When a mower's bag is off, its spring-shut rear door should also block the grass chute, so that clippings stay with the blade; this piece does that from the back of the door. Measured from the crankshaft axis, middle plane and ground, the door's hinge lies 222 mm behind and 243 mm up, and the shut door slopes 54° down to the rear. The door is PP, and the flat back of its panel slopes 1.5° more than the door itself, lying 3.5 mm outside the hinge line at 104 mm down the door. The chute runs between cheeks 136 mm to the right and 50 mm to the left, over a sill 283 mm behind and 122 mm up, and opens through a round wall of 279.3 mm radius that the plug should continue; the door swings up by 145°. Wet clippings and small stones strike it, and 200,000 are made a year.

The plug is a hollow wedge in PP with a 2.5 mm wall, the same plastic as the door, so that it can be vibration welded. A flange 7 mm wide all round gives the weld a flat seat.

It reaches from 54 to 132 mm down the door from the hinge and stays 5 mm clear of each cheek, so it is 176 mm wide at the door. Its front is cut to the 279.3 mm circle. The sloping door crosses that circle, so the depth runs from nothing near the top to over 50 mm at the lower right corner.

Because the plug enters on an arc, its foot leans back by 16 mm over 70 mm of depth to swing clear of the sill. The other sides lean by 2 mm, which also serves as draft. All of it opens toward the door, so a two-plate mould parted at the flange makes it without slides.

The model, in CadQuery:

```python
"""Mulch plug. It fills the chute when the bag is off, so that the clippings go round again. Its flange is welded to the door.

The origin lies on the back of the door's panel, in the middle plane and 104 mm down the door from its hinge.
x runs up the door, y to the mower's right and z into the chute.
"""

import cadquery as cq

baffle_r = 279.3
chute_right = -136
chute_left = 50
hinge = (-222, 243)
door_wall = 2.5
door_face = 8
door_shut = -54
panel_x = -104
panel_tilt = 1.5
plug_top, plug_foot, plug_gap, plug_flange = 54, 132, 5, 7  # down the door from its hinge


def drum(r):
    """A cylinder about the crankshaft, of radius r."""
    return cq.Workplane("XY", origin=(0, 0, 30)).circle(r).extrude(270)


plug_place = (
    cq.Location((panel_x, 0, door_face - 2 - door_wall))
    * cq.Location((0, 0, 0), (0, 1, 0), -panel_tilt)
    * cq.Location((0, 0, 0), (1, 0, 0), 180)
)  # on the back of the door's panel


def door_place(angle):
    return cq.Location((hinge[0], 0, hinge[1])) * cq.Location((0, 0, 0), (0, 1, 0), angle)


plug_x, plug_y = (-plug_foot - panel_x, -plug_top - panel_x), (plug_gap - chute_left, -plug_gap - chute_right)


def plug_form(inset):
    """A wedge whose face lies on the baffle's circle when the door is shut, and whose foot swings clear of the sill."""
    (foot, top), (y0, y1) = plug_x, plug_y
    sections = []
    for z, lean in ((0, 0), (70, 1)):
        x0, x1, a, b = foot + 16 * lean, top - 2 * lean, y0 + 2 * lean, y1 - 2 * lean
        section = cq.Sketch().rect(x1 - x0 - 2 * inset, b - a - 2 * inset).vertices().fillet(6 - inset)
        sections.append(section.moved(cq.Location(((x0 + x1) / 2, (a + b) / 2, z))))
    form = cq.Workplane("XY").placeSketch(*sections).loft()
    baffle = drum(baffle_r + inset).val().moved((door_place(door_shut) * plug_place).inverse)
    return form.cut(cq.Workplane(obj=baffle))


plug = (
    cq.Workplane("XY")
    .center(sum(plug_x) / 2, sum(plug_y) / 2)
    .rect(plug_x[1] - plug_x[0] + 2 * plug_flange, plug_y[1] - plug_y[0] + 2 * plug_flange)
    .extrude(door_wall)
    .edges("|Z")
    .fillet(10)
    .union(plug_form(0))
    .cut(plug_form(door_wall))
)

result = plug
```
